Two identical collars limit the travel of a robot's vertical shaft, one near each end, so we need 1200 a year. The shaft is hardened steel, Ø16 h7, with ball grooves, and must not be drilled or marked. Each collar must be adjustable along it.

A Ø30 × 3 rubber washer is glued to the collar's striking face. On its way each collar passes an opening of Ø37 in a plastic cover. The lift drive can push with 450 N against the stop. In a runaway about 3 J arrives as well, much of it from the spinning nut and motor; the collar may then creep, but it must not come loose. The upper one is in plain view and gets touched.

An unmarked, adjustable shaft calls for a clamp. The collar is turned from C45, then slit and drilled in one set-up on the mill, and nickel plated because hands reach it.

Its Ø35 outside passes the Ø37 opening with 1 mm all round and seats the Ø30 washer all round except at the flat on the screw's side. That is milled 14 mm from the axis, so the washer overhangs it by up to 1 mm. The height of 10 mm leaves metal on both sides of the 7.5 mm counterbore for an M4 head.

A 1 mm slit on one side lets the ring close on the shaft. The screw crosses it 12 mm from the axis, which leaves 1.75 mm between its clearance hole and the bore. Its head is sunk to 4 mm from the slit's middle, so an M4 × 12 still finds over 7 mm of thread beyond the slit.

With 3 kN in the screw, friction holds roughly 2 × 0.12 × 3000 = 720 N, above the steady 450 N. The runaway blow is still to be tested.

The model, in FreeCAD:

```python
"""Stop collar. Slit toward +x; the clamp screw comes from -y."""

import FreeCAD as App
import Part
from FreeCAD import Vector

LEAD_IN = 0.5
CLEAR = {2.5: 2.9, 3: 3.4, 4: 4.5, 5: 5.5, 6: 6.6, 8: 9}
COUNTERBORE = {3: 6, 4: 7.5}
QUILL_D = 16
STOP_D = 35
STOP_H = 10
STOP_SLIT = 1
STOP_SCREW_X = 12
STOP_SEAT = 4
STOP_FLAT = 14


CLAMP_BORE = QUILL_D

r, bore, c = STOP_D / 2, CLAMP_BORE / 2, LEAD_IN
collar = Part.makeCylinder(r, STOP_H).cut(Part.makeCylinder(bore, STOP_H))

# Both outer rims, and the bore at the bottom only
rims = [
    e for e in collar.Edges
    if isinstance(e.Curve, Part.Circle) and (e.Curve.Radius > bore + c or e.CenterOfMass.z < c)
]
collar = collar.makeChamfer(c, rims)

flat = Part.makeBox(STOP_D, STOP_D, STOP_H, Vector(-r, -STOP_FLAT - STOP_D, 0))
slit = Part.makeBox(STOP_D, STOP_SLIT, STOP_H, Vector(0, -STOP_SLIT / 2, 0))
collar = collar.cut(flat).cut(slit)

# Clamp screw: counterbore, clearance up to the slit, thread beyond it
screw = Vector(STOP_SCREW_X, -r, STOP_H / 2)
inward = Vector(0, 1, 0)
for d, depth in ((COUNTERBORE[4], r - STOP_SEAT), (CLEAR[4], r), (4, STOP_D)):
    collar = collar.cut(Part.makeCylinder(d / 2, depth, screw, inward))

result = collar
Part.show(result)
```
